- Rear part of the roof of an outdoor charger cabinet. Datum: x from the rear face, y from the middle, z from the ground.
- Covers x = 0 to 360, where a front roof of the same section joins it.
- Eaves at y = ±400, z = 2112. On each side a hood's top continues outward from there, falling at 10 degrees.
- Two frame rails lie under it, 40 wide about y = ±255, tops at z = 2133. Their edges are rounded by 5.
- Lifting eyes M12 pass through at (52, -255) and (308, 255) into bosses in the rails; each lifts 2200 N and sits on a bonded sealing washer. An antenna with an M12 stem stands at (260, 175).
- Each hood is tied to the roof by M4 screws at x = 40, 64, 296 and 320, set 10 in from the eave. They are driven from above, and carry thread sealant.
- Rain, snow, salt.
- 800 needed yearly.

The hoods fix a 10 degree fall at the eaves, and the rails want a flat seat. The rails' flat tops end at y = ±270, so I put the two bends exactly there. The middle lies flat on both rails, and the outer 130 on each side slopes to the eave.

The lifting force goes from eye to boss to rail, so the sheet only has to keep water out. 2 mm steel is enough, with plain 12.5 mm holes for the eyes and the antenna.

The eight hood screws are driven from outside, so I tap M4 straight into the sheet, and nobody has to hold nuts under the roof. In 2 mm that gives just under three threads, which suits light tie plates but not a structural joint.

The blank is laser cut, bent twice, tapped, welded into the body and then powder coated. The eight threads are plugged for the coating, as powder would clog them.

The part in build123d (millimetres):

```python
"""Rear roof."""

from math import cos, radians, sin, tan
from build123d import *

X = Vector(1, 0, 0)
Z = Vector(0, 0, 1)
BOTH = (-1, 1)  # left, right
T = 2  # sheet of body and doors; all bends have an inside radius of one thickness
HALF = 400
HEIGHT = 2135
CREST = 270
ROOF_ANGLE = 10
EAVE = HEIGHT - (HALF - CREST) * tan(radians(ROOF_ANGLE))
SEAM_X = 360  # where the front roof joins
SIDE_X = SEAM_X / 2  # middle of the hoods
EYES = [(52, -255), (308, 255)]
ANTENNA = (260, 175)
TIE_X = 128
TIE_HOLES = (12, 10)


def plan(z=0):
    """Sketch plane (x, y), facing up."""
    return Plane.XY.offset(z)


def front(x=0):
    """Sketch plane (y, z), facing +x."""
    return Plane.YZ.offset(x)


def outline(on, points):
    """A face through corners (u, v) or (u, v, radius)."""
    with BuildSketch(on) as sketch:
        Polygon(*[p[:2] for p in points], align=None)
        for u, v, radius in (p for p in points if len(p) > 2):
            fillet(sketch.vertices().sort_by_distance((u, v, 0))[0], radius)
    return sketch.sketch


def circles(on, d, at=((0, 0),)):
    with BuildSketch(on) as sketch:
        with Locations(*at):
            Circle(d / 2)
    return sketch.sketch


def prism(on, points, length, mode=Mode.ADD):
    extrude(outline(on, points), length, dir=on.z_dir, mode=mode)


def fold(on, points, t, length, r=None):
    """A folded sheet: one face runs through the points, the metal lies to their left."""
    r, line = r or t, [Vector(p) for p in points]
    normals = [Z.cross(b - a).normalized() for a, b in zip(line, line[1:])]
    near, far = [], []
    for p, before, after in zip(line, normals[:1] + normals, normals + normals[-1:]):
        q, turn = p + (before + after) * t / (1 + before.dot(after)), before.cross(after).Z
        radii = ((), ()) if abs(turn) < 1e-9 else ((r + t,), (r,)) if turn > 0 else ((r,), (r + t,))
        near.append((p.X, p.Y, *radii[0]))
        far.append((q.X, q.Y, *radii[1]))
    prism(on, near + far[::-1], length)


def holes(on, d, depth, at=((0, 0),)):
    extrude(circles(on, d, at), depth, mode=Mode.SUBTRACT)


ROOF_LINE = [(HALF, EAVE), (CREST, HEIGHT), (0, HEIGHT)]
ROOF_UP = Vector(0, sin(radians(ROOF_ANGLE)), cos(radians(ROOF_ANGLE)))
ROOF_PLANE = Plane((SIDE_X, HALF, EAVE), X, ROOF_UP)


def tie_holes(way):
    """Screws of the tie plates in the roof (-1) or in the hood (1)."""
    return [(a * TIE_X + b * TIE_HOLES[0], way * TIE_HOLES[1]) for a in BOTH for b in BOTH]


with BuildPart() as part:
    fold(front(), ROOF_LINE, T, SEAM_X)
    holes(ROOF_PLANE, 4, -T, tie_holes(-1))
    mirror(about=Plane.XZ)
    holes(plan(HEIGHT), 12.5, -T, [*EYES, ANTENNA])

result = part.part
```
